On a spraying boom's turret, two of these supports stand on a steel plate, one on each side of the cylinders, and hold the inner ends of the pin bosses. From the slew axis and the plate's top face, a 110 mm boss is centred 530 mm out and 128 mm up, and an 80 mm boss 280 mm out and 378 mm up; they start 41 and 31 mm from the mid-plane, where a 90 mm piston rod runs to the lower one. Each support takes up to 192 kN at the lower boss and 98 kN at the upper, with the cylinders at their peak of 250 bar: back toward the slew axis, about 20° below level, with the boom down, and straight down with it raised. The plate ends 425 mm out, the boom's root stays 448 mm or more above it, and 80 are made a year.

The lower boss overhangs the plate, so the worst case is the raised boom, with both forces straight down. I cut the support by laser from 25 mm S355 and weld it upright on the plate.

The foot runs from 90 to 370 mm out. About its middle, the moment is 192 × 0.30 + 98 × 0.05 = 62.5 kN m. Over 25 × 280 mm that is 191 MPa of bending, and the direct load adds 41 MPa: 232 MPa in all, against 345 MPa yield at this thickness.

The inner face stands 50 mm from the mid-plane. That clears the rod by 5 mm and leaves 9 mm of the lower boss and 19 mm of the upper one proud for a weld. The holes are 0.2 mm larger than the bosses, which are bored in line after welding.

From the foot the outline follows the two bosses with rounded corners, and its top stays under the boom's root.

The part in build123d (millimetres):

```python
"""Inner cheek. x runs outward from the slew axis; z is the height above the ground, with the plate's top face at 1862."""

import math
from build123d import *

ARC = "arc"  # marks a point that an arc passes through
ALL = (-9000, 9000)  # the span of a cut that goes right through
CUT = Mode.SUBTRACT
WAY = {"X": Vector(1, 0, 0), "Y": Vector(0, 1, 0), "Z": Vector(0, 0, 1)}


def sin(a):
    return math.sin(math.radians(a))


def tan(a):
    return math.tan(math.radians(a))


def corner(a, b, c, r):
    """Start, middle and end of the arc that rounds corner b."""
    u, v = (a - b).normalized(), (c - b).normalized()
    half = u.get_angle(v) / 2
    return b + u * (r / tan(half)), b + (u + v).normalized() * (r / sin(half) - r), b + v * (r / tan(half))


def outline(points):
    """A sketch through corners (u, v), rounded corners (u, v, r) and arcs (u, v, ARC)."""
    spots, path, edges = [Vector(p[0], p[1]) for p in points], [], []
    for k, p in enumerate(points):
        if len(p) > 2 and p[2] and p[2] != ARC:
            path += zip(corner(spots[k - 1], spots[k], spots[(k + 1) % len(spots)], p[2]), (False, True, False))
        else:
            path.append((spots[k], ARC in p))
    for k, (p, on_arc) in enumerate(path):
        q, next_on_arc = path[(k + 1) % len(path)]
        if on_arc:
            edges.append(Edge.make_three_point_arc(path[k - 1][0], p, q))
        elif not next_on_arc and (q - p).length > 1e-6:
            edges.append(Edge.make_line(p, q))
    return Face(Wire(edges))


def across(axis, at):
    """The sketch plane square to an axis; its coordinates are the other two, in the order x, y, z."""
    return {"X": Plane.YZ.offset(at), "Y": Plane.XZ.offset(-at), "Z": Plane.XY.offset(at)}[axis]


def slab(axis, span, *outlines, mode=Mode.ADD):
    extrude([across(axis, span[0]) * outline(o) for o in outlines], abs(span[1] - span[0]), dir=WAY[axis] * (span[1] - span[0]), mode=mode)


def discs(axis, span, d, places=((0, 0),), mode=Mode.ADD):
    rounds = [across(axis, span[0]) * Pos(u, v) * Face(Wire.make_circle(d / 2)) for u, v in places]
    extrude(rounds, abs(span[1] - span[0]), dir=WAY[axis] * (span[1] - span[0]), mode=mode)


def holes(axis, d, places=((0, 0),), span=ALL):
    discs(axis, span, d, places, CUT)


FIT = 0.2  # what a hole is larger than the boss that is welded into it
RING_Z = 1730
RING_FACING = 3
TURRET_Z, TURRET_T = RING_Z + 110 - RING_FACING, 25
TURRET_TOP = TURRET_Z + TURRET_T
CHEEK_T = 25
LIFT_FOOT, MASTER_FOOT = (530, 1990), (280, 2240)

# It carries the inner ends of both cylinders' bosses
with BuildPart() as piece:
    slab("Y", (0, CHEEK_T), [(90, TURRET_TOP), (370, TURRET_TOP), (400, 1905, 30), (610, 1905, 70), (625, 2020, 70), (310, 2310, 50), (200, 2295, 40)])
    holes("Y", 110 + FIT, [LIFT_FOOT])
    holes("Y", 80 + FIT, [MASTER_FOOT])

result = piece.part
```
